Three identical pins hold the two side plates of a circuit breaker's mechanism 21 mm apart, inner face to inner face, and serve as pivots for its cradle, its latch and its trip bar; 300,000 are needed a year. The plates are 1.5 mm thick with 2.5 mm holes and have 0.8 mm free outside them, and the moving parts have greased 3.5 mm bores and must stay free to turn through up to 21° for 10,000 operations. The cradle, 2 mm thick and at mid-span, loads its pin hardest, with at most the pull of two main springs, 2 × 101 = 202 N.

The pin must clamp the plates but not the parts that turn between them, so it has a shoulder at each end. The body is 3.4 mm thick and 21 mm long, which sets the distance of the plates and leaves 0.1 mm of play in the 3.5 mm bores.

Tenons of 2.4 mm pass through the plates and are riveted over to heads 3.6 mm wide and 0.6 mm high, inside the 0.8 mm that is free. Each tenon starts 1.35 mm longer than the plate is thick, which is the volume of its head.

With 202 N at mid-span, and the ends taken as free, bending is 202 × 21 / 4 = 1060 N mm, or 275 N/mm² in the 3.4 mm body. Drawn bolt steel takes that unhardened, and the tenons stay soft enough to rivet.

Both tenons are formed in the header, without turning. The pin is blackened, which helps it hold the grease.

The model, in build123d:

```python
"""Frame pin."""

from build123d import *

PLAY = 0.1
SIDES = (-1, 1)
POLE_W = 21
STEEL_T = 1.5
PIVOT_D = 3.5
TENON_D = 2.5
riveted = True

tenon, head, high = TENON_D - PLAY, 3.6, 0.6
with BuildPart() as pin:
    Cylinder((PIVOT_D - PLAY) / 2, POLE_W)
    Cylinder(tenon / 2, POLE_W + 2 * STEEL_T + (0 if riveted else 2 * high * (head / tenon) ** 2))
    if riveted:
        with Locations(*[(0, 0, s * (POLE_W / 2 + STEEL_T + high / 2)) for s in SIDES]):
            Cylinder(head / 2, high)

result = pin.part
```
